- The pin on which the yoke of a levelling rod swings, at the top of a palletizing robot's wrist. Positions are from the wrist's middle plane, near side negative.
- The wrist has two lugs, −76 to −55 and 55 to 76 mm, bored to suit the pin.
- The yoke turns on three wrapped bushes of 20 mm bore: −54 to −39, 39 to 54 and 84 to 99 mm. It ends at 106 mm.
- The rod pulls at 91.5 mm, outside the far lug, with up to about 9 kN in an emergency stop.
- The pin must not turn or wander in the wrist, and must come out for service from the far side.
- Quantity: 200 a year.

The rod pulls outside the lug, so the pin is a short cantilever: 9 kN × 15.5 mm = 140 N m at the lug's face. On 20 mm that is 178 MPa, too near the yield of mild steel, 225 MPa at this thickness. 42CrMo4, toughened, has ample reserve, and the ground surface suits the bushes.

The pin is 181 mm long. Over 161 mm it keeps one diameter, 19.96 mm, which passes through the far lug and all three bushes from the far side.

The last 20 mm are turned down to 16 mm for the near lug. The step bears on that lug's inner face, and an M6 thread in the end lets a screwed cap pull it tight. The end stops 1 mm short of the lug's outer face, so the cap clamps the lug and not the pin.

The part in CadQuery (millimetres):

```python
"""Yoke pin. Its axis is z, which runs from the near end toward the far side; z = 0 lies at −75 mm from the wrist's middle plane."""

import cadquery as cq

TRIANGLE_Y = 105
BALL_W = 21
WASHER_T = 3
LUG_Y = 55
PAD_Y = (63, 76)
YOKE_SLOT = (77, 27)
YOKE_PIN_D = 20
YOKE_PIN_END = 16
UPPER_ROD_Y = TRIANGLE_Y - WASHER_T - BALL_W / 2
YOKE_END = 2 * UPPER_ROD_Y - YOKE_SLOT[0]

PITCH = {3: 0.5, 4: 0.7, 5: 0.8, 6: 1, 8: 1.25, 10: 1.5, 12: 1.75, 16: 2}


def spun(profile):
    """A profile of (diameter, z) turned about the z axis."""
    return cq.Workplane("XZ").polyline([(d / 2, z) for d, z in profile]).close().revolve(360, (0, 0), (0, 1))


def tapped_hole(size, depth):
    """A blind thread from z = 0 upward, with its core drilled three pitches deeper."""
    pitch = PITCH[size]
    thread = cq.Workplane("XY").circle(size / 2).extrude(depth)
    core = cq.Workplane("XY").circle((size - pitch) / 2).extrude(depth + 3 * pitch)
    return thread.union(core)


YOKE_PIN_STEP, YOKE_PIN_L = PAD_Y[1] - LUG_Y - 1, YOKE_END + PAD_Y[1] - 1
YOKE_PIN_PROFILE = [(0, 0), (YOKE_PIN_END - 1.03, 0), (YOKE_PIN_END - 0.03, 0.5), (YOKE_PIN_END - 0.03, YOKE_PIN_STEP), (YOKE_PIN_D - 1.04, YOKE_PIN_STEP), (YOKE_PIN_D - 0.04, YOKE_PIN_STEP + 0.5),
                    (YOKE_PIN_D - 0.04, YOKE_PIN_L - 1), (YOKE_PIN_D - 2.04, YOKE_PIN_L), (0, YOKE_PIN_L)]

result = spun(YOKE_PIN_PROFILE).cut(tapped_hole(6, 14))
```
